The table of our manual sheet shear ends 130 mm in front of the cut, which is too short to lay a sheet on. Please design the arm that carries the sheet further, to at least 300 mm from the cut. Eight of them stand side by side at 255 mm pitch, so we need 2,400 a year.

Take the table's top front edge as datum. The table plate is 6 mm thick. A lower plate, 10 mm thick, has its top face 46 mm down and ends at the same front edge. Between the two plates there is free depth of 50 mm, up to a square tube. The sheet, up to 2,000 x 1,250 x 0.8 mm and 16 kg, must slide from the arms onto the table without a step. Somebody may also lean on the table with 500 N; assume that all of it lands on the tip of one arm. Workshops are unheated and dusty.

A flat plate on edge does this job: 10 mm S235, laser-cut in one outline and painted with the bed.

The arm reaches 180 mm past the table, 310 mm from the cut. Its top is level with the table. A tail 40 mm high and 50 mm long fills the space between the two plates and ends at the tube, so it can be welded to both plates and the step above it butts against the table's edge.

The tail is the weakest section. With 500 N on the tip it sees 500 x 180 / (10 x 40² / 6) = 34 N/mm2, which is low for S235. The underside rises slightly, from 46 mm depth at the table to 42 mm at the tip. The tip's corners are rounded, 8 mm above and 12 mm below, so that a sheet pushed on from the front rides up and nobody is hurt on a sharp end.

CAD program (CadQuery, mm):

```python
"""Arm. The origin is the table's front edge; the tail goes in between the bed's plates."""

import cadquery as cq

TABLE_Z = 900
TABLE_T = 6
TABLE_FRONT = -145
BED_TUBE = 40
BED_TUBE_Y = -75
LOWER_TOP = TABLE_Z - TABLE_T - BED_TUBE
ARM_T = 10
ARM_H = 42
ARM_TIP = -325
ARM_LOW_R, ARM_TOP_R = 12, 8

tail, tip, low = BED_TUBE_Y - BED_TUBE / 2 - TABLE_FRONT, ARM_TIP - TABLE_FRONT, LOWER_TOP - TABLE_Z
arm = (
    cq.Workplane("YZ")
    .polyline([(tip, -ARM_H), (0, low), (tail, low), (tail, -TABLE_T), (0, -TABLE_T), (0, 0), (tip, 0)])
    .close()
    .extrude(ARM_T / 2, both=True)
)
arm = arm.edges("|X").edges("<Y").edges("<Z").fillet(ARM_LOW_R)
arm = arm.edges("|X").edges("<Y").edges(">Z").fillet(ARM_TOP_R)

result = arm
```
